A hip motor on an exoskeleton needs a cover for its upper end, where a 12 mm ball screw slides in and out and a 20 mm spindle turns. Measured up from the motor's foot, the 60 mm housing ends in a shoulder at z = 91 with a 53.9 mm spigot up to z = 99, tapped M3 at front and back at z = 95.3, the spindle reaches z = 111 and the screw rises to z = 126. The housing has cooling grooves 3 mm wide every 8 mm that fade into a smooth band at front and back, which the cover should carry on; it takes only knocks, stands beside the wearer's arm and is wanted 200 times a year.

Since it is round and closes over moving parts, I turn the cap from 6061-T6 bar. Its 54 mm bore slips over the housing's spigot, and two countersunk M3 screws at front and back hold it.

The screw decides the height. The inside ends at z = 128, about 2 mm above the screw at its highest, and a 2 mm top brings the outside to z = 130. The inside narrows toward the top, following the 14 mm rounding outside that keeps a hard edge from the wearer's arm.

The wall is 3 mm. Three grooves are 1.8 mm deep on the flanks, which leaves 1.2 mm, enough for a cover without load. They run out to nothing at front and back, so the screw heads sit in the full wall.

The part in build123d (millimetres):

```python
"""Hip motor cap."""

from math import radians, sin, tan
from build123d import *

CLEAR = {2: 2.4, 2.5: 2.9, 3: 3.4, 4: 4.5, 5: 5.5, 6: 6.6, 8: 9}
SINK = 2.24  # ISO 10642 head over thread diameter
MOTOR_R, SPIGOT_R = 30, 27
CAP_Z = 91
CAP_SCREW_Z = 95.3
RADIAL_SEAT = 29.7
GROOVE_W, RIB_PITCH = 3, 8
GROOVE, CREST = (31, 2.8), (30.1, 0.3)  # radius and its offset: the ribs run out into a smooth band at front and back
HIP_CAP_GROOVES, KNEE_CAP_GROOVES = [[94 + RIB_PITCH * k for k in range(n)] for n in (3, 4)]
HIP_CAP_OUT = [(29.6, CAP_Z), (MOTOR_R, 91.4), (MOTOR_R, 130, 14), (0, 130)]
HIP_CAP_IN = [(27.4, CAP_Z), (SPIGOT_R, 91.4), (SPIGOT_R, 119), (23.5, 125), (17, 128), (0, 128)]


def rounded_path(corners, radii, closed):
    """Lines through the corners, joined by arcs of those radii."""
    ends, edges = [], []
    for k, (corner, radius) in enumerate(zip(corners, radii)):
        if not radius:
            ends.append((corner, None, corner))
            continue
        back, on = (corners[k - 1] - corner).normalized(), (corners[(k + 1) % len(corners)] - corner).normalized()
        half = radians(back.get_angle(on)) / 2
        crown = corner + (back + on).normalized() * (radius / sin(half) - radius)
        ends.append((corner + back * (radius / tan(half)), crown, corner + on * (radius / tan(half))))
    for k, (first, crown, last) in enumerate(ends):
        if crown is not None:
            edges.append(Edge.make_three_point_arc(first, crown, last))
        following = ends[(k + 1) % len(ends)][0]
        if (closed or k + 1 < len(ends)) and (following - last).length > 1e-6:
            edges.append(Edge.make_line(last, following))
    return edges


def outline(points):
    """A face within corners (x, y) or (x, y, radius)."""
    area = sum(a[0] * b[1] - a[1] * b[0] for a, b in zip(points, [*points[1:], points[0]]))
    points = points if area > 0 else points[::-1]
    return Face(Wire(rounded_path([Vector(p[0], p[1]) for p in points], [p[2] if len(p) > 2 else 0 for p in points], True)))


def turn(outside, inside=(), mode=Mode.ADD):
    """Revolves a turned profile about z."""
    revolve(Plane.XZ * outline([*outside, *reversed(inside)]), Axis.Z, mode=mode)


def drill(mouths, way, d, depth, lead=0.0, head=None, far_lead=0.0):
    """Holes from those points along way. lead: a chamfer or countersink at the mouth; head: (diameter, depth) of a wider first step."""
    r = d / 2
    first = head[0] / 2 if head else r
    profile = [(0, 0), *([(first + lead, 0), (first, lead)] if lead else [(first, 0)])]
    if head:
        profile += [(first, head[1]), (r, head[1])]
    profile += [*([(r, depth - far_lead), (r + far_lead, depth)] if far_lead else [(r, depth)]), (0, depth)]
    cutter = Solid.revolve(Plane.XZ * outline(profile), 360, Axis.Z)
    add([Plane(origin=mouth, z_dir=way).location * cutter for mouth in mouths], mode=Mode.SUBTRACT)


X = Vector(1, 0, 0)
Z = Vector(0, 0, 1)


def crests(grooves):
    return [z + GROOVE_W for z in grooves[:-1]]


def cut_ribs(grooves):
    """Cooling grooves round a motor, deepest on its flanks, and the skimmed crests between them."""
    for heights, width, (radius, shift) in ((grooves, GROOVE_W, GROOVE), (crests(grooves), RIB_PITCH - GROOVE_W, CREST)):
        with BuildSketch(mode=Mode.PRIVATE) as core:
            for side, mode in ((-1, Mode.ADD), (1, Mode.INTERSECT)):
                with Locations((0, side * shift)):
                    Circle(radius, mode=mode)
        with BuildSketch(*[Plane.XY.offset(z) for z in heights], mode=Mode.PRIVATE) as cuts:
            Circle(MOTOR_R + 1)
            add(core.sketch, mode=Mode.SUBTRACT)
        extrude(cuts.sketch, width, dir=Z, mode=Mode.SUBTRACT)


def radial_countersinks(way, z):
    for out in (way, -way):
        drill([out * MOTOR_R + Z * z], -out, CLEAR[3], 4, lead=(SINK * 3 - CLEAR[3]) / 2 + MOTOR_R - RADIAL_SEAT)


with BuildPart() as part:
    turn(HIP_CAP_OUT, HIP_CAP_IN)
    radial_countersinks(X, CAP_SCREW_Z)
    cut_ribs(HIP_CAP_GROOVES)

result = part.part
```
